At each end of its travel, a steel collar 38 mm across on a 20 mm vertical shaft runs against a fixed metal cup, and something soft must take the blow. The cup's end face is 33 mm across at the smaller place. Its central hole is 25 mm for the first 1.8 mm from that face, then 26.2 mm for another 1.2 mm. At the end of normal travel the collar stands 7 mm from the face and must touch nothing.

The shaft slides and turns through the middle without contact. Drive and weight together press with up to 430 N. One of the two places hangs upside down, and once the collar is off, replacement should need no tools. With two in each robot, 1,200 are needed a year.

A ring that snaps into the stepped hole needs no screws and cannot fall from the inverted place. It is moulded in TPU of 95 Shore A, stiff enough to hold its snap and soft enough to cushion.

The pad is 4 mm high, which leaves 3 mm free before the collar arrives. It is 32 mm across at the cup, just inside the 33 mm face, and slopes to 27 mm at its tip. The tip's area is about 200 mm², so 430 N presses with 2.1 MPa.

A 25 mm neck fills the hole, and a 25.8 mm barb springs out behind the step: 0.4 mm a side, little enough to push in by hand and to strip from the mould's cavity, once the core has left the bore and the barb can give inward. The barb ends flush with the 3 mm floor. The bore is 21.5 mm at its narrow end, 0.75 mm clear of the shaft all round, and opens by 1° of draft.

The model, in build123d:

```python
"""Stroke buffer."""

import math
from build123d import *

UP = (0, 0, 1)
CUT = Mode.SUBTRACT


def tan(degrees):
    return math.tan(math.radians(degrees))


DRAFT = 1
BUFFER_D, BUFFER_TIP, BUFFER_H, BUFFER_RIM, BUFFER_BORE = 32, 27, 4, 0.8, 21.5
BUFFER_NECK, BUFFER_BARB, BARB_H, CUP_FLOOR = 25, 25.8, 1.2, 3


def boss(d, z0, z1, at=((0, 0),), draft=DRAFT, mode=Mode.ADD):
    """A drafted round boss that is d across at its end z1."""
    radii = [d / 2 + abs(z1 - z0) * tan(draft), d / 2]
    with Locations(*[(p[0], p[1], (z0 + z1) / 2) for p in at]):
        Cone(*(radii if z1 > z0 else radii[::-1]), abs(z1 - z0), mode=mode)


def turned(*profile, x=0.0, mode=Mode.ADD):
    """Revolves a profile of (diameter, z) about the upright axis at x."""
    with BuildSketch(Plane.XZ) as half:
        Polygon(*[(x + d / 2, z) for d, z in profile], align=None)
    revolve(half.sketch.faces(), Axis((x, 0, 0), UP), mode=mode)


def buffer_profile():
    """The outside of a buffer as (diameter, z) from its tip to its barb; it lies on its cup at z = 0."""
    step = BARB_H - CUP_FLOOR
    return [(BUFFER_TIP, BUFFER_H), (BUFFER_D, BUFFER_RIM), (BUFFER_D, 0), (BUFFER_NECK, 0), (BUFFER_NECK, step), (BUFFER_BARB, step), (BUFFER_NECK - 0.4, -CUP_FLOOR)]


with BuildPart() as buffer:
    turned((0, BUFFER_H), *buffer_profile(), (0, -CUP_FLOOR))
    boss(BUFFER_BORE, BUFFER_H, -CUP_FLOOR, mode=CUT)

result = buffer.part
```
